The meter's printed front plate carries the ratings and frames the display. It also has to hide three calibration holes at x 9.5, y −12, −5 and 2, measured in mm from the centre of the front.

It lies on the floor of a recess 120.8 x 40 mm and 2.5 mm deep. A clear window, 1.5 mm thick, lies over it and must stay below the recess's rim. The window has six legs that pass the plate's long edges at x 0 and ±52. They are 5 mm wide and reach from y ±19.85 inwards to ±18.75.

Behind the plate are a display glass, 60 x 21 mm, centred at (−24.5, −0.7), and five 3 mm lamps in a row from (18.6, 15.7) at 5.08 mm pitch. Both must be seen. There is no load. 50,000 a year.

Trapped under the window, the plate needs neither stiffness nor fixing, only a flat printed face. Polycarbonate film 0.3 mm thick does this. With the window it fills 1.8 mm of the 2.5 mm recess.

It is cut with a steel-rule die, which asks for rounded corners: 0.5 mm outside and 1 mm in the display opening. The outline, 120.4 x 39.7 mm, drops into the recess with up to 0.2 mm of play a side.

Six notches, 5.8 mm wide and 1.3 mm deep, clear the window's legs by 0.4 mm at each side and 0.2 mm inwards. The recess's walls are closer, at most 0.2 mm at the ends and 0.15 mm at the long edges, so they keep the plate in position. The display opening is 56 x 15 mm, so the print covers the glass's edges by 2 mm at the ends and 3 mm above and below. The lamp holes are 3.6 mm, which leaves webs of about 1.5 mm between them. The area over the calibration holes stays closed.

The part in build123d (millimetres):

```python
"""Nameplate."""

from build123d import *

RECESS_W, RECESS_H = 120.8, 40
PLATE_T = 0.3
PLATE_R = 0.5
NICK_W = 5.8
NICK_H = 1.3
WINDOW_W, WINDOW_H = RECESS_W - 0.4, RECESS_H - 0.3
LEG_X = (-52, 0, 52)
VIEW_AT, VIEW_W, VIEW_H, VIEW_R = (-24.5, -0.7), 56, 15, 1
LAMP_D = 3.6
LAMP_PITCH = 5.08
LAMPS = [(18.6 + i * LAMP_PITCH, 15.7) for i in range(5)]


def rows(xs, y):
    """Places in an upper and a lower row."""
    return [(x, s * y) for s in (1, -1) for x in xs]


with BuildPart() as plate:
    with BuildSketch():
        RectangleRounded(WINDOW_W, WINDOW_H, PLATE_R)
        with Locations(*rows(LEG_X, WINDOW_H / 2)):
            RectangleRounded(NICK_W, 2 * NICK_H, PLATE_R, mode=Mode.SUBTRACT)
        with Locations(VIEW_AT):
            RectangleRounded(VIEW_W, VIEW_H, VIEW_R, mode=Mode.SUBTRACT)
        with Locations(*LAMPS):
            Circle(LAMP_D / 2, mode=Mode.SUBTRACT)
    extrude(amount=PLATE_T)

result = plate.part
```
